Design the piece that sits on the end of a stator tooth, under the coil. One fits each end of twelve teeth: 1.2 million a year.

Distances are from the motor's axis. The bore's radius is 22.5. Over the last 3 mm of the stack the tooth is 4.8 wide and the slot's floor lies at 34.9; deeper in, they are 6.5 and 33.6, and the tooth also has a tip, whose back lies at 23.4 and which leaves the slot a mouth 2.2 wide. Fill that step, so that a 0.25 film can lie flat across it.

The coil occupies 23.75 to 32.2. It is wound 2.5 thick at its inner end and 4.0 at its outer end. A ring-shaped circuit board rests 5.5 above the steel, and has a notch 3.4 wide, 3 mm beside each tooth's centre line, to be located by. Each coil's two leads rise through holes in the board, 30 from the axis and 7 degrees to either side of the tooth's centre line. The housing's bore is 74 mm in front of the stack and 75 mm behind it, and resin must flow past.

Wire is wound on under tension. Flame rating V-0, class 130 °C.

The wire needs a smooth saddle with a wall at each end, and the steel needs covering where the wire turns. That is a moulding; glass-filled PBT in its V-0 grade stands the winding tension and the heat.

Two skirts reach 2.9 mm into the slots, just short of the 3 mm step. They are 0.8 mm thick beside the tooth, which brings them flush with the 6.5 mm steel. The saddle is 1 mm thick and 7 mm wide, the tooth plus a film on each side, with its edges rounded to 0.9 mm for the wire.

The inner wall is 3.6 mm high and the outer one 5.5 mm, each just above the coil beside it. The outer wall's top also carries the board. A 3 mm tab on it enters the notch. Though off centre, it doesn't keep the board from going on wrong side up: turned over and rotated by 10.4 degrees, the notches pass over the tabs again, with 0.1 mm to spare. The coils' leads prevent that, as the holes for them then lie nearly 2 mm or more aside. Behind the wall a 1 mm flange ends at 72 mm diameter, which leaves at least 1 mm all round for resin.

The model, in OpenSCAD:

```openscad
// Insulator. Covers one end of the tooth that lies along x; z = 0 lies on the steel, and its two skirts reach into the slots.

$fn = 96;
eps = 0.01;

MOULD_DRAFT = 1;
LEAD = 0.5;  // how far inside the walls the saddle ends and the flange starts; half of it rounds the inner wall's corners
STATOR_D = 75;
TEETH = 12;
SHEET = 0.5;
END_LAYERS = 6;
STATOR_BORE = 45;
TOOTH_W = 6.5;
TIP_AT = 23.4;
SLOT_FLOOR = 33.6;
SLOT_MOUTH = 2.2;
SLOT_R = 0.5;
END_TOOTH_W = 4.8;  // the sheets at both ends step back, for the insulators' skirts
END_FLOOR = 34.9;
LINER_T = 0.25;
INSULATOR_D = 72;
INSULATOR_T = 1;
TOOTH_CAP_R = 0.9;
INSULATOR_JOINT = 0.3;
SKIRT_PLAY = 0.1;
COIL_IN = 23.75;
COIL_OUT = 32.2;
COIL_PLAY = 0.1;
INNER_WALL_W = 11;
INNER_WALL_H = 3.6;
OUTER_WALL_T = 1.2;
OUTER_WALL_H = 5.5;
TAB_W = 3;
TAB_H = 1.2;
TAB_ASIDE = 3;  // off centre, as the board's notches are

// A point of the plane, turned about the origin.
function turned(point, degrees) =
    let (c = cos(degrees), s = sin(degrees))
    [point[0] * c - point[1] * s, point[0] * s + point[1] * c];

function unit(v) = v / norm(v);

// The arc that rounds corner p, on the way from point a to point b.
function arc(a, p, b, r) =
    let (
        u = unit(a - p),
        v = unit(b - p),
        half_angle = acos(u * v) / 2,
        centre = p + unit(u + v) * r / sin(half_angle),
        start = p + u * r / tan(half_angle) - centre,
        way = u[1] * v[0] - u[0] * v[1] > 0 ? 1 : -1,
        sweep = way * (180 - 2 * half_angle),
        steps = ceil($fn * abs(sweep) / 360)
    )
    [for (i = [0:steps]) centre + turned(start, sweep * i / steps)];

// A polygon; a third number rounds that corner.
module outline(points) {
    n = len(points);
    xy = [for (p = points) [p[0], p[1]]];
    polygon([
        for (i = [0:n - 1])
            each len(points[i]) > 2
                ? arc(xy[(i + n - 1) % n], xy[i], xy[(i + 1) % n], points[i][2])
                : [xy[i]]
    ]);
}

module oblong(size, radius) {
    offset(r = radius)
        square([size[0] - 2 * radius, size[1] - 2 * radius], center = true);
}

// A convex sketch drawn up from z = 0, narrowing by its draft.
module drafted(height, degrees) {
    hull() {
        linear_extrude(eps) children();
        translate([0, 0, height - eps])
            linear_extrude(eps)
                offset(delta = -height * tan(degrees)) children();
    }
}

HALF_PITCH = 180 / TEETH;

// Where a tooth of that width meets the floor of a slot that lies along x.
function slot_root(floor_at, tooth_w) =
    [floor_at, (floor_at * sin(HALF_PITCH) - tooth_w / 2) / cos(HALF_PITCH)];

// Where the back of a tooth's tip, that far from the axis, meets the side of a slot's mouth.
function slot_tip(at, mouth) =
    [(at - sin(HALF_PITCH) * mouth / 2) / cos(HALF_PITCH), mouth / 2];

// A point of a slot that lies along x, seen from the next tooth laid along x; or the other way round.
function on_tooth(point) = turned([point[0], -point[1]], HALF_PITCH);

WALL_IN = COIL_OUT + COIL_PLAY;

// One insulator's share of the ring, between two distances along its tooth.
module sector(from, to) {
    a = on_tooth(slot_tip(from, INSULATOR_JOINT));
    b = on_tooth(slot_tip(to, INSULATOR_JOINT));
    polygon([[a[0], -a[1]], [b[0], -b[1]], b, a]);
}

half = TOOTH_W / 2 + LINER_T;
first = STATOR_BORE / 2 + SKIRT_PLAY;
inner = COIL_IN - COIL_PLAY;
tooth = END_TOOTH_W + SKIRT_PLAY;
floor_x = END_FLOOR - SKIRT_PLAY;
joint = INSULATOR_JOINT / 2;
skirt_h = END_LAYERS * SHEET - SKIRT_PLAY;

module skirt() {
    translate([0, 0, -skirt_h])
        linear_extrude(skirt_h)
            outline([
                [first, tooth / 2],
                concat(on_tooth(slot_root(floor_x, tooth)), SLOT_R),
                on_tooth([floor_x, joint]),
                on_tooth([SLOT_FLOOR, joint]),
                concat(on_tooth(slot_root(SLOT_FLOOR, TOOTH_W)), SLOT_R),
                [TIP_AT, TOOTH_W / 2, SLOT_R],
                on_tooth(slot_tip(TIP_AT, SLOT_MOUTH)),
                on_tooth(slot_tip(first, SLOT_MOUTH))
            ]);
}

module saddle() {
    translate([inner - LEAD, 0, 0])
        rotate([90, 0, 90])
            linear_extrude(WALL_IN - inner + 2 * LEAD)
                outline([
                    [-half, 0],
                    [half, 0],
                    [half, INSULATOR_T, TOOTH_CAP_R],
                    [-half, INSULATOR_T, TOOTH_CAP_R]
                ]);
}

module inner_wall() {
    translate([(inner + first) / 2, 0, 0])
        drafted(INNER_WALL_H, MOULD_DRAFT / 2)
            oblong([inner - first, INNER_WALL_W], LEAD / 2);
}

module outer_wall() {
    drafted(OUTER_WALL_H, MOULD_DRAFT / 2)
        sector(WALL_IN, WALL_IN + OUTER_WALL_T);
}

module flange() {
    linear_extrude(INSULATOR_T)
        intersection() {
            sector(WALL_IN + LEAD, STATOR_D / 2);
            circle(d = INSULATOR_D, $fn = 720);
        }
}

module tab() {
    translate([WALL_IN + COIL_PLAY, TAB_ASIDE - TAB_W / 2, OUTER_WALL_H - eps])
        cube([OUTER_WALL_T - 2 * COIL_PLAY, TAB_W, TAB_H + eps]);
}

module insulator() {
    union() {
        skirt();
        mirror([0, 1, 0]) skirt();
        saddle();
        inner_wall();
        outer_wall();
        flange();
        tab();
    }
}

insulator();
```
